- Needed: a beam that ties a rail cart's two main girders together and carries the floor between them.
- The girders' inner faces are 1,300 mm apart, flat and vertical.
- The 10 mm floor plate rests on top. A battery tray and drive brackets are welded on underneath, 160 mm below the floor's underside.
- Three of the beams stand at 276 mm pitch. Battery blocks 170 mm wide are hoisted out between them, and need at least 200 mm clear.
- Worst load: about 45 kN, spread over the middle 600 mm. Uneven sharing may raise it by a quarter.
- Indoor use; the frame is painted after welding.
- 840 a year, seven to a cart, with no money for special tooling.

The floor and the parts hung below fix the height at 160 mm, and the battery's way out limits the width to 76. A stock channel UPN 160, 160 × 65 outside, meets both and leaves 211 mm between neighbours.

With its ends taken as free, 45 kN over the middle 600 gives 22.5 × 0.5 = 11.3 kN m. The section modulus is 116 cm³, so the stress is 97 MPa, and 121 with the extra quarter. S235 yields at 235. The sag is about 1 mm.

That is bending alone. The channel's shear centre lies 21 mm outside the middle of its web, so the load also twists it. As the flange's free edge gives, the floor bears over the web, and 56 kN at 21 mm then adds about 60 MPa where web and flange meet. That makes some 180 in all, still under 235.

The piece is a plain length sawn square at 1,300, so its ends meet the girder faces for fillet welds. It has no holes, and its wide flanges give the floor a seat and the tray and brackets a face to be welded to. One saw stop makes all seven.

An even 10 mm wall would give 120 cm³, 3% more, but it is not a stock rolled size that can simply be sawn to length. UPN 160 is one, with a 7.5 mm web and tapered flanges 10.5 thick on average.

Four of the seven get ribs welded inside them, which are drawn for an even 10 mm wall. Their designer is asked to make the ribs and their notches 2.5 mm longer, to reach the thinner web, and the notches 2.5 mm deeper, as the flanges are 12.5 thick beside the web. The corner under each notch needs a 10 mm snipe to clear the root radius.

The model, in OpenSCAD, which lacks the ribs:

```openscad
// Cross member, drawn lying on its back: x runs from girder to girder, y is up in the cart, and the web's back lies on z = 0.

$fn = 96;

GIRDER_X = 730;
GIRDER_W = 160;
GIRDER_IN = GIRDER_X - GIRDER_W / 2;
// UPN 160
CROSS_H = 160;
CROSS_B = 65;
CROSS_T = 7.5;
FLANGE_T = 10.5;  // the thickness is that at half the flange's width
FLANGE_SLOPE = 0.08;
ROOT_R = 10.5;
TOE_R = 5.5;
length = 2 * GIRDER_IN;
height = CROSS_H;
flange = CROSS_B;
wall = CROSS_T;
eps = 0.01;

// Half the hollow's height, at the web and at the flanges' tips
function half_hollow(z) = height / 2 - FLANGE_T - FLANGE_SLOPE * (flange / 2 - z);
root = half_hollow(wall);
toe = half_hollow(flange);

module hollow() {
    polygon([
        [-root, wall], [root, wall],
        [toe, flange], [toe, flange + eps],
        [-toe, flange + eps], [-toe, flange]
    ]);
}

module section() {
    intersection() {
        translate([-height / 2, 0]) square([height, flange]);
        // The block is oversize, so that only the hollow's corners are rounded
        offset(r = TOE_R) offset(delta = -TOE_R)
            offset(r = -ROOT_R) offset(delta = ROOT_R)
                difference() {
                    translate([-height, -flange]) square([2 * height, 2 * flange]);
                    hollow();
                }
    }
}

module beam() {
    rotate([90, 0, 90])
        linear_extrude(height = length, center = true)
            section();
}

beam();
```
